- A copper-alloy contact jaw grips an 8 mm blade outdoors. Alone it presses with roughly 8 N a side, and at least 15 N is wanted. This part adds the rest.
- Datum: rear face of the jaw's base, midway between two M6 bolts 15 mm apart that hold jaw and spring together.
- Jaw: a U, 42 mm wide outside. Its legs slope inward and run parallel, 11 mm apart outside, from 50 to 72 mm in front of the datum; there they flare out.
- The jaw's legs stand from 2 to 21 mm above the bolts, its base from 11 below to 21 above.
- Steel cheeks either side are 49 mm apart.
- Rain; 3,000 a year.

The missing force is 7 N or more a side, and it should act where the blade is gripped. The spring is a second U round the jaw, in 1.2 mm stainless 301, held by the same two bolts through 6.6 mm holes.

Its legs bend in later than the jaw's, at 18 and 54 mm, so they stand clear of the jaw's slopes and press on its parallel part. They stop at 69 mm, short of the flare. They are 19 mm high, like the jaw's, while the base reaches down round the bolts.

The legs are formed about 1.5 degrees inward and spring out to the fitted shape. That is 1.6 mm at 60 mm, and at about 7 N/mm it adds roughly 10 N a side.

The outside width is 44.4 mm, inside the 49 mm. The blank is laser-cut and formed on a multi-slide.

The part in build123d (millimetres):

```python
"""Backing spring."""

from build123d import *

M6_HOLE = 6.6
BRACKET_W = 106
BLADE_T, JAW_T, SPRING_T, JAW_HALF, JAW_R, CONTACT_BOLT_Y = 8, 1.5, 1.2, 21, 6, 7.5
THROAT = BLADE_T / 2 + JAW_T
THROAT_FROM = 62
THROAT_TO = 72
JAW_FOOT, JAW_LOW, JAW_TOP = -11, 2, 21


def bent(points, thickness, radius):
    """Section of a bent strip; the metal lies left of the line."""
    with BuildSketch() as section:
        with BuildLine():
            FilletPolyline(*points, radius=radius)
            offset(amount=thickness, side=Side.LEFT)
        make_face()
    return section.sketch


def outline(points, radius):
    """A polygon with rounded corners."""
    with BuildSketch() as shape:
        with BuildLine():
            FilletPolyline(*points, radius=radius, close=True)
        make_face()
    return shape.sketch


leg = [(0, JAW_HALF), (18, JAW_HALF), (THROAT_FROM - 8, THROAT), (THROAT_TO - 3, THROAT)]
thickness = SPRING_T
step = 12
outer = True

line = [(x, -y) for x, y in reversed(leg)] + leg
with BuildPart() as part:
    with BuildSketch(Plane.XY.offset(JAW_FOOT)):
        add(bent(line if outer else line[::-1], thickness, JAW_R))
    extrude(amount=JAW_TOP - JAW_FOOT)
    with BuildSketch(Plane.XZ):
        add(outline([(step - 5, JAW_FOOT - 5), (150, JAW_FOOT - 5), (150, JAW_LOW), (step, JAW_LOW)], 2))
    extrude(amount=BRACKET_W, both=True, mode=Mode.SUBTRACT)
    with Locations(Plane.YZ):
        with GridLocations(2 * CONTACT_BOLT_Y, 0, 2, 1):
            Hole(M6_HOLE / 2, thickness)

result = part.part
```
